Flat busbar rests on this part as it enters a bench cutter, and two sliding guides on it centre the bar. Depths run forward from the frame's front face, drops downward from the bar's underside, x from the centreline.

- Bar: 16 to 150 mm wide. The part supports it level with the frame's sill, at drop 0.
- Frame: two M14 screws at x ±102.5, drop 17, with heads 21 mm across and 14 mm high.
- Guides: one on each side, 58 mm long in the feed direction. Each is clamped by an M5 coach bolt, with its guiding edge 29 mm inward of the bolt. Two 5.6 mm pegs, 2 mm long, sit 13 mm inward and 6.8 mm outward of the bolt, and keep the guide square.
- Load: 1 m of 150 × 10 mm copper, 131 N, jutting forward from the frame; longer bar is propped. A hold-down pad at depth 6 keeps the bar's end from rising, so the bar presses on the front edge with 131 N × 494 mm / 64 mm = 1010 N.
- 600 a year, for workshops and site huts.

An angle does the job: a shelf level with the sill and a leg bolted to the frame. It is 5 mm S235, laser-cut, bent once and zinc-plated.

Each guide needs a straight slot across the feed. For bar of 16 to 150 mm its bolt moves from x 37 to 104, and its pegs need the slot from 21.2 to 113.6. The slot runs from 21.1 to 113.9 and is 5.8 mm wide, 0.2 mm more than the pegs. It lies at depth 37, so the 58 mm guides end at 66 on a shelf 70 mm deep.

The slots leave only 57 mm of the 243 mm width. There the load gives 1010 N × 33 mm / 239 mm³ = 139 MPa. If the 42 mm between the slots carried it alone, it would be 189 MPa, still below the 235 MPa at which S235 yields.

The M14 heads reach up to drop 6.5, into the inside of the bend. Their holes are therefore drilled after bending and spot-faced to 22 mm, so that the heads sit flat.

CAD program (OpenSCAD, mm):

```openscad
// Table, drawn upside down: Y is the depth and Z the drop.
// SILL_Z and TABLE_BOLT_Z are heights above the bench.

$fn = 96;

SILL_Z = 95;
BOLT_X = 102.5;
TABLE_BOLT_Z = 78;
M14_HOLE = 14.5;
SHEET_T = 5;
BEND_R = 5;
TABLE_X = 121.5;
TABLE_DEPTH = 70;
TABLE_LEG = 30;
HEAD_SEAT_D = 22;
// for the square neck of a DIN 603 M5 bolt
SLOT_X = 67.5;
SLOT_Y = 37;
SLOT_RUN = 87;
SLOT_W = 5.8;

far = 100;
eps = 0.01;


// The outline of a leg, rounded at its two free corners.
module leg(half_width, length, radius) {
    hull() {
        translate([-half_width, -eps])
            square([2 * half_width, length - radius + eps]);
        for (side = [-1, 1])
            translate([side * (half_width - radius), length - radius])
                circle(radius);
    }
}


// The section of the bent sheet, with its heel at the origin.
module bend() {
    centre = BEND_R + SHEET_T;
    difference() {
        offset(r = BEND_R + SHEET_T) translate([centre, centre]) square(far);
        offset(r = BEND_R) translate([centre, centre]) square(far);
    }
}


// A bent angle with its heel on the X axis, trimmed to the outlines of its legs along Z and Y.
module angle() {
    intersection() {
        rotate([90, 0, 90])
            linear_extrude(2 * (TABLE_X + 1), center = true) bend();
        rotate([90, 0, 0])
            linear_extrude(2 * far, center = true) leg(TABLE_X, TABLE_LEG, 10);
        linear_extrude(2 * far, center = true) leg(TABLE_X, TABLE_DEPTH, 6);
    }
}


module slot(run, width) {
    hull()
        for (side = [-1, 1])
            translate([side * run / 2, 0]) circle(d = width);
}


difference() {
    angle();

    for (x = [-SLOT_X, SLOT_X])
        translate([x, SLOT_Y, -eps])
            linear_extrude(SHEET_T + 2 * eps) slot(SLOT_RUN, SLOT_W);

    // the bolt heads are spot-faced into the bend
    for (x = [-BOLT_X, BOLT_X])
        translate([x, SHEET_T + BEND_R, SILL_Z - TABLE_BOLT_Z])
            rotate([90, 0, 0]) {
                cylinder(d = HEAD_SEAT_D, h = BEND_R);
                cylinder(d = M14_HOLE, h = SHEET_T + BEND_R + eps);
            }
}
```
